The front left corner of a sprayer scrapes along canes and posts. Design the guard that covers the joint between its steel frame and the polyethylene tank above, and ties the two together.

Take the upright edge where the flat nose meets the swept corner face as datum, with heights from the frame's top. The outline turns by 60 degrees at that edge. The corner face is 212 mm long, and tank and frame are flush there. The frame tube reaches from 0 down to -50.

M8 threads: in the frame at 62 and 178 along the corner face, 25 down; in the tank at 62 and 178, 31 up. The tank grows and shrinks with the weather, the frame hardly does. From 108 up, the tank's wall starts to bulge outward. 200 a year, outdoors, in spray.

Scraping asks for a smooth, hard skin without an open edge at the front. I take 3 mm S235, laser-cut, bent once and coated.

The long leg runs 206 mm back along the corner face. The short one wraps 30 mm round the nose, so that a cane slides past the bend instead of catching an edge. The short leg stands 1.5 mm off the frame, because the inside of the bend would otherwise sit on the frame's corner and hold the long leg away from its screws.

The bracket is 165 mm high, from 58 below the frame's top to 107 above it: it covers the whole tube and ends just under the tank's bulge.

The two frame screws have round 9 mm holes and fix its place. The two in the tank have slots of 9 × 13 mm along the face, so that the plastic can grow without dragging on its threads. Between them is a window of 92 × 64 mm, with corners of 8.

The model, in build123d:

```python
"""Left corner bracket, drawn in its place on the sprayer.

x points to the sprayer's left, -y is the nose, z is up from the ground. The brief's upright edge stands at
x = 447, y = -1178, and the frame's top lies at z = 565.
"""

import math
from build123d import *

TUBE = 50
RAIL_TOP = 565
RAIL_LOW = RAIL_TOP - TUBE
NOSE, NOSE_HALF, SWEEP = -1178, 447, 30  # front face, its half width, and the angle of the corners in plan
CHEEK_Z = (690, 866)
Z = Vector(0, 0, 1)
CUT = Mode.SUBTRACT
SIDES = (1, -1)  # left, right


def sin(degrees):
    return math.sin(math.radians(degrees))


def cos(degrees):
    return math.cos(math.radians(degrees))


def tan(degrees):
    return math.tan(math.radians(degrees))


def level(z):
    return Plane.XY.offset(z)


def spots(plane, points, lift=0):
    return [plane.location * Pos(u, v, lift) for u, v in points]


def corners(points, radii, closed):
    """Lines and tangent arcs through points, each corner rounded by its radius."""
    points, marks = [Vector(p) for p in points], []
    for k, (p, r) in enumerate(zip(points, radii)):
        if not r:
            marks.append((p, None, p))
            continue
        back, on = (points[k - 1] - p).normalized(), (points[(k + 1) % len(points)] - p).normalized()
        half = back.get_angle(on) / 2
        marks.append((p + back * (r / tan(half)), p + (back + on).normalized() * (r / sin(half) - r), p + on * (r / tan(half))))
    edges = []
    for k, (start, middle, end) in enumerate(marks):
        if middle is not None:
            edges.append(Edge.make_three_point_arc(start, middle, end))
        following = marks[(k + 1) % len(marks)][0]
        if (closed or k < len(marks) - 1) and (following - end).length > 1e-6:
            edges.append(Edge.make_line(end, following))
    return Wire(edges)


def outline(points, r=0):
    """A face through points (u, v) or (u, v, corner radius)."""
    if sum(a[0] * b[1] - b[0] * a[1] for a, b in zip(points, points[1:] + points[:1])) < 0:
        points = points[::-1]
    return Face(corners([p[:2] for p in points], [p[2] if len(p) > 2 else r for p in points], True))


def box_outline(u0, u1, v0, v1, r=0):
    return outline([(u0, v0), (u1, v0), (u1, v1), (u0, v1)], r)


def beside(points, gap, closed=False):
    """The line that runs gap to the left of a line through points."""
    points, out = [Vector(p[:2]) for p in points], []
    for k, p in enumerate(points):
        before = (p - points[k - 1]).normalized() if k or closed else None
        after = (points[(k + 1) % len(points)] - p).normalized() if k < len(points) - 1 or closed else None
        a, b = (Z.cross(v) for v in (before or after, after or before))
        q = p + (a + b) * (gap / (1 + a.dot(b)))
        out.append((q.X, q.Y))
    return out


def turns_left(a, b, c):
    return (b[0] - a[0]) * (c[1] - b[1]) - (b[1] - a[1]) * (c[0] - b[0]) > 0


def folded(points, t, r):
    """Section of a bent sheet: one face runs through points, the metal lies to its left, r is the inside radius."""
    left = [None, *(turns_left(*points[k:k + 3]) for k in range(len(points) - 2)), None]
    near = [(*p, 0 if way is None else r + t * way) for p, way in zip(points, left)]
    far = [(*p, 0 if way is None else r + t * (not way)) for p, way in zip(beside(points, t), left)]
    return outline(near + far[::-1])


def pad(plane, face, depth, mode=Mode.ADD):
    """Extrudes a face from a plane."""
    extrude(plane * face, amount=abs(depth), dir=plane.z_dir * math.copysign(1, depth), mode=mode)


def drill(places, d, depth, above=1):
    """Holes from above each place down to depth under it."""
    with Locations(*[p * Pos(0, 0, (above - depth) / 2) for p in places]):
        Cylinder(d / 2, depth + above, mode=CUT)


def slot(places, d, length, depth):
    """Slots along each place's x."""
    for p in places:
        pad(Plane(p).offset(1), box_outline(-length / 2, length / 2, -d / 2, d / 2, d / 2), -depth - 1, CUT)


def on_corner(side, points, out=0):
    """Places on a swept front corner at (distance from the nose's end, z)."""
    plane = Plane((side * NOSE_HALF, NOSE, 0), x_dir=(sin(SWEEP), side * cos(SWEEP), 0), z_dir=(side * cos(SWEEP), -sin(SWEEP), 0))
    return spots(plane, [(side * s, z) for s, z in points], out)


CORNER_S = (62, 178)
BRACKET_SCREWS = {side: on_corner(side, [(s, RAIL_TOP - TUBE / 2) for s in CORNER_S], 3) for side in SIDES}
BRACKET_TOP_SCREWS = {side: on_corner(side, [(s, 596) for s in CORNER_S], 3) for side in SIDES}
side = 1

low, top = RAIL_LOW - 8, CHEEK_Z[0] - 18
gap = 1.5  # the short leg stands off, so that the bend clears the frame's corner
face = [(side * (NOSE_HALF - 30), NOSE - gap), (side * (NOSE_HALF - gap * tan(SWEEP)), NOSE - gap), (side * (NOSE_HALF + 206 * sin(SWEEP)), NOSE + 206 * cos(SWEEP))]
with BuildPart() as bracket:
    pad(level(low), folded(face[::-side], 3, 3), top - low)
    pad(Plane(on_corner(side, [(120, 608)], -1)[0]), box_outline(-46, 46, -32, 32, 8), 5, CUT)
    drill(BRACKET_SCREWS[side], 9, 4)
    slot(BRACKET_TOP_SCREWS[side], 9, 13, 4)

result = bracket.part
```
